This toothed pulley drives the wrist-bend reducer of a welding robot. An HTD 5M belt, 9 mm wide, comes from an equal 20-tooth pulley on the motor.

Measure from the shoulder of the reducer's input shaft. The shaft is 11 mm in diameter and 12.5 mm long from there, with a 4 mm key whose top is 7.1 mm from the axis, and an M4 thread in its end. A separate 36 mm disc, screwed to that thread, will close the pulley's outer end and must clamp the pulley, not the shaft. The belt runs between 3 and 12 mm from the shoulder. It is endless and goes on after the pulley is in place.

The motor peaks at 1.9 N m, and the shaft reaches 4,800 rpm with frequent reversals. The drive runs dry under a cover. Quantity: 200 a year.

The belt has to slide on from the outside, so the pulley has a fixed flange only at its inner end, 36 mm across and 2 mm thick. The screwed disc closes the other end.

Twenty teeth at 5 mm pitch give 30.7 mm over the teeth. The toothed part is 11 mm long, which leaves the 9 mm belt 1 mm on each side. The whole pulley is 13 mm long, 0.5 mm longer than the shaft, so the disc clamps it against the shoulder.

At 1.9 N m the belt pulls 119 N, and the key presses on its slot with 345 N, or about 20 MPa. Aluminium 6061-T6 stands that and adds little inertia to a shaft that keeps reversing. The keyway leaves about 5.5 mm between its corners and the tooth roots.

The blank is turned, the teeth are milled and the keyway is broached. Anodising hardens the teeth against belt wear.

Both tip edges of every tooth are rounded to 0.4 mm, about what an HTD 5M pulley has, because sharp tips would cut into the roots of the belt's teeth. This leaves about 0.8 mm of land on each tooth. The bottom corners of the grooves have a radius of 1.5 mm: a full round of 1.6 mm would leave only 0.37 mm of flank for the tip's 0.4 mm. The equal pulley on the motor carries the same belt, so its designer is asked to round its tips to 0.4 mm too.

CAD program (FreeCAD, mm):

```python
"""Bend pulley."""

import math

import FreeCAD as App
import Part
from FreeCAD import Vector

Z = Vector(0, 0, 1)
LEAD_IN = 0.5

MID_SERVO_SHAFT, MID_SERVO_KEY = 11, 4
BELT_PITCH = 5
PITCH_LINE = 0.57
SMALL_TEETH = 20
TOOTH_GAP = 3.2
TOOTH_DEPTH = 2.1
ROOT_ROUND, TIP_ROUND = 1.5, 0.4
TIP_DROP = 0.13  # the rim curves down this much from the middle of a groove to the tooth beside it
PULLEY_LENGTH, PULLEY_FLANGE, PULLEY_RIM = 13, 2, 36


def profile(corners):
    """A polygon; a third number rounds that corner."""
    points = [Vector(corner[0], corner[1], 0) for corner in corners]
    bends = []
    for k, corner in enumerate(corners):
        point = points[k]
        if len(corner) > 2:
            radius = corner[2]
            back = (points[k - 1] - point).normalize()
            ahead = (points[(k + 1) % len(points)] - point).normalize()
            half_angle = back.getAngle(ahead) / 2
            reach = radius / math.tan(half_angle)
            middle = point + (back + ahead).normalize() * (radius / math.sin(half_angle) - radius)
            bends.append([point + back * reach, middle, point + ahead * reach])
        else:
            bends.append([point])
    edges = []
    for k, bend in enumerate(bends):
        edges.append(Part.LineSegment(bends[k - 1][-1], bend[0]).toShape())
        if len(bend) > 1:
            edges.append(Part.Arc(*bend).toShape())
    return Part.Face(Part.Wire(edges))


def pulley_d(teeth):
    return round(teeth * BELT_PITCH / math.pi - 2 * PITCH_LINE, 2)


def tooth_gaps(teeth, start, end):
    """Grooves drawn from the rim; their mouths widen over the rounded tips of the teeth."""
    half = TOOTH_GAP / 2
    side = [(1, half + 0.6), (-TIP_DROP, half + 0.6), (-TIP_DROP, half, TIP_ROUND), (-TOOTH_DEPTH, half, ROOT_ROUND)]
    gap = profile(side + [(x, -y, *radius) for x, y, *radius in side[::-1]])
    gap = gap.translated(Vector(pulley_d(teeth) / 2, 0, start)).extrude(Z * (end - start))
    return [gap.rotated(Vector(0, 0, 0), Z, k * 360 / teeth) for k in range(teeth)]


rim = PULLEY_RIM / 2
body = pulley_d(SMALL_TEETH) / 2
bore = MID_SERVO_SHAFT / 2

# (radius, height) corners, with a lead-in on each outer corner
section = [
    (rim - LEAD_IN, 0),
    (rim, LEAD_IN),
    (rim, PULLEY_FLANGE - LEAD_IN),
    (rim - LEAD_IN, PULLEY_FLANGE),
    (body, PULLEY_FLANGE),
    (body, PULLEY_LENGTH - LEAD_IN),
    (body - LEAD_IN, PULLEY_LENGTH),
    (bore + LEAD_IN, PULLEY_LENGTH),
    (bore, PULLEY_LENGTH - LEAD_IN),
    (bore, LEAD_IN),
    (bore + LEAD_IN, 0),
]
outline = Part.makePolygon([Vector(r, 0, z) for r, z in section + section[:1]])
part = Part.Face(outline).revolve(Vector(0, 0, 0), Z, 360)

part = part.cut(tooth_gaps(SMALL_TEETH, PULLEY_FLANGE, PULLEY_LENGTH))

key_top = MID_SERVO_SHAFT / 2 + 0.4 * MID_SERVO_KEY
keyway = Part.makeBox(key_top + 0.3, MID_SERVO_KEY, PULLEY_LENGTH, Vector(0, -MID_SERVO_KEY / 2, 0))
part = part.cut(keyway)

result = part.removeSplitter()
Part.show(result)
```
